Needed: 400 a year, half for the left and half for the right side of a warehouse robot. The part joins a swivel caster to the end of a 20 mm thick steel arm that arrives from the front along the centre line, and it also reaches the arm's travel stop. From the caster's swivel axis, with y to the rear, the caster's 92 mm square plate has four M8 screws at (±36, ±36), fitted from below, and the stop is a 30 mm round buffer at (−70, 58) on the left side, mirrored on the right, which meets the same underside. The arm has its full depth as far as y = 0; from there its tip lies on top of the part, up to y = 20. The caster brings up to 2.6 kN over floor joints and the stop up to 2.5 kN.

Both jobs use the same flat underside, so one 10 mm plate of S235 does them: a square for the caster that runs out into an ear over the buffer. The ear ends in a 17 mm radius, 2 mm more than the buffer's.

A slot 20.25 mm wide runs from the middle to the front edge. The arm enters it at full depth and is welded along both sides, so the joint doesn't rely on a butt weld at the edge.

The stop's force acts 71 mm from the nearest point of the arm. Over at least 80 mm of plate width, 2,500 × 71 / (80 × 10² / 6) gives about 133 MPa, below the steel's 235.

Slot and M8 threads go right through and nothing is countersunk. The same piece turned over therefore serves the other side.

CAD program (build123d, mm):

```python
"""Rear caster pad. The left one, with the ear that meets the stop post; the right one is the same piece turned over."""

import math
from build123d import *

PLATE = 10
WELD_PLAY = 0.25
ROCKER_X = 170
BAR = 20
REAR_CASTER_Y = 250
CASTER_PLATE = 92
CASTER_HOLES = 72
BUFFER_D = 30
STOP_POST = (100, 308)
SIDES = (1, -1)


def sin(a): return math.sin(math.radians(a))


def cos(a): return math.cos(math.radians(a))


def asin(v): return math.degrees(math.asin(v))


def corners(x, y, at=(0, 0)):
    return [(at[0] + i * x, at[1] + j * y) for i in SIDES for j in SIDES]


def facing_up(face):
    return face if face.normal_at().Z > 0 else -face


def outline(points):
    """A polygon; a third number rounds that corner."""
    face = facing_up(Face(Wire.make_polygon([p[:2] for p in points])))
    for p in points:
        if len(p) > 2:
            face = face.fillet_2d(p[2], [face.vertices().sort_by_distance((p[0], p[1], 0))[0]])
    return facing_up(face)


def hull(circles):
    """The outline that a band takes round circles (x, y, r), given anticlockwise; one of negative radius presses it in from outside."""
    runs = []
    for (x0, y0, r0), (x1, y1, r1) in zip(circles, circles[1:] + circles[:1]):
        runs.append(math.degrees(math.atan2(y1 - y0, x1 - x0)) - 90 + asin((r0 - r1) / math.hypot(x1 - x0, y1 - y0)))
    point = lambda c, a: (c[0] + c[2] * cos(a), c[1] + c[2] * sin(a))
    edges = []
    for k, c in enumerate(circles):
        before, after = runs[k - 1], runs[k]
        wrap = (after - before) % math.copysign(360, c[2])
        edges += [Edge.make_three_point_arc(point(c, before), point(c, before + wrap / 2), point(c, after)), Edge.make_line(point(c, after), point(circles[(k + 1) % len(circles)], after))]
    return facing_up(Face(Wire(edges)))


def bore(d, spots, plane=Plane.XY, depth=None):
    """Plain holes at spots on a plane: through all, or so deep behind it."""
    tools = [Solid.make_cylinder(d / 2, depth + 1 if depth else 2000, Plane(plane.from_local_coords((x, y, -(depth or 1000))), z_dir=plane.z_dir)) for x, y in spots]
    add(tools, mode=Mode.SUBTRACT)


def bar_slot(turn, thickness):
    """The slot for a bar, from the middle of a pad out toward this angle."""
    extrude(Rot(0, 0, turn) * outline([(x, s * (BAR + WELD_PLAY) / 2) for x, s in ((0, -1), (CASTER_PLATE, -1), (CASTER_PLATE, 1), (0, 1))]), thickness, mode=Mode.SUBTRACT)


hole, corner = CASTER_HOLES / 2, (CASTER_PLATE - CASTER_HOLES) / 2
ear = (STOP_POST[0] - ROCKER_X, STOP_POST[1] - REAR_CASTER_Y, BUFFER_D / 2 + 2)
with BuildPart() as pad:
    extrude(hull([(hole, -hole, corner), (hole, hole, corner), ear, (-hole, -hole, corner)]), PLATE)
    bar_slot(-90, PLATE)
    bore(8, corners(hole, hole))

result = pad.part
```
